When a mower's nose is raised, each caster stem falls 20 mm. This part rides on the stem, reports the fall to a switch, stops it, and keeps dirt out of the bush below.

Datum: the stem's shoulder, heights upward, mm, mower on the ground.

- Stem neck above the shoulder: 10 diameter. A clip allows 2.1 between the shoulder and itself.
- Bush top at -20, about 15 across. The boss round the bush is 23 across, top at -43.
- Bumper shelf beside the stem: from -33.5 to -30.5. Its inner edge is 17.9 from the stem's axis, and 11.5 with the bumper pushed fully back.
- Switch plunger: axis horizontal at -13.3, tip 11.9 from the stem's axis. The contact opens when the tip has moved 1.2 inward; the plunger ends after 2.
- The switch must open before the fall ends, and be pressed again on the way up.
- The stem swivels without limit.
- The fork and wheel, under 0.5 kg, hang from it.
- 16,000 a year, outdoors, unlubricated.

Endless swivelling means the plunger must see the same shape at every angle, so the cam is a body of revolution. Acetal slides on the plunger without grease and ignores moisture.

It is a bell with 2 mm walls, 24 mm across and 23.5 mm high. Its rim overlaps the bush by 1.5 mm and sheds dirt. After a 20 mm fall its ceiling lands on the bush and ends the drop, with the rim still 1.5 mm above the boss.

The upper 4.5 mm is a cone that draws in by 2.6 mm. The plunger follows it inward and opens the switch with at least 6 mm of fall left. At the bottom the plunger is fully out, 9.9 mm from the axis. The cone's top edge is at 9.2 mm, so it slips under the tip and pushes it back on the way up.

The fall must also be free with the bumper pushed fully back. A plain shelf edge then catches the rim by 0.5 mm after 9 mm of fall, and the switch stays closed. A cam slim enough to pass it with 0.5 mm to spare would be 11 mm in radius at the rim and 10.9 at the plunger, and would use up 1.0 of the 1.2 mm that open the switch. So the cam keeps its size, and I ask the bumper's designer to cut the shelf's inner edge back by 3 mm over a length of 40 mm beside each stem, which leaves the rim 2.5 mm clear. The cam relies on this relief.

The 10.2 mm hole fits the neck freely.

The model, in FreeCAD:

```python
"""Lift cam. A bell on the stem's neck. It keeps dirt out of the bush and ends the drop on it; its cone lets the lift switch open after 14 of the 20.
Heights count from the ground here; the stem's shoulder is at z = 148.5."""

import math
import FreeCAD as App
import Part
from FreeCAD import Vector

RIB_DRAFT = 0.6
APRON_Z = 88
STEM_NECK_D = 10
CASTER_DROP = 20
BUSH_L = 45
BUSH_FLANGE = (23, 4.5)
BUSH_TOP = APRON_Z - BUSH_FLANGE[1] + BUSH_L
CAM_R, CAM_WALL, CAM_H, CAM_CONE = 12, 2, 23.5, (2.6, 4.5)
CAM_SEAT_Z = BUSH_TOP + CASTER_DROP


def lean(height, draft):
    return height * math.tan(math.radians(draft))


def turned(corners):
    """A body of revolution about the z axis, from corners (radius, height)."""
    points = [Vector(r, 0, z) for r, z in corners]
    face = Part.Face(Part.makePolygon(points + points[:1]))
    return face.revolve(Vector(0, 0, 0), Vector(0, 0, 1), 360)


def cam_body(wall):
    top, foot, (narrow, high) = CAM_SEAT_Z + CAM_WALL, CAM_SEAT_Z + CAM_WALL - CAM_H, CAM_CONE
    knee = CAM_R - lean(CAM_H - high, RIB_DRAFT)
    return turned([(0, foot), (CAM_R - wall, foot), (knee - wall, top - high - 0.3 * wall), (knee - narrow - 0.6 * wall, top - wall), (0, top - wall)])


cam = cam_body(0).cut(cam_body(CAM_WALL))
cam = cam.cut(Part.makeCylinder(STEM_NECK_D / 2 + 0.1, CAM_WALL + 2, Vector(0, 0, CAM_SEAT_Z - 1)))

result = cam
Part.show(result)
```
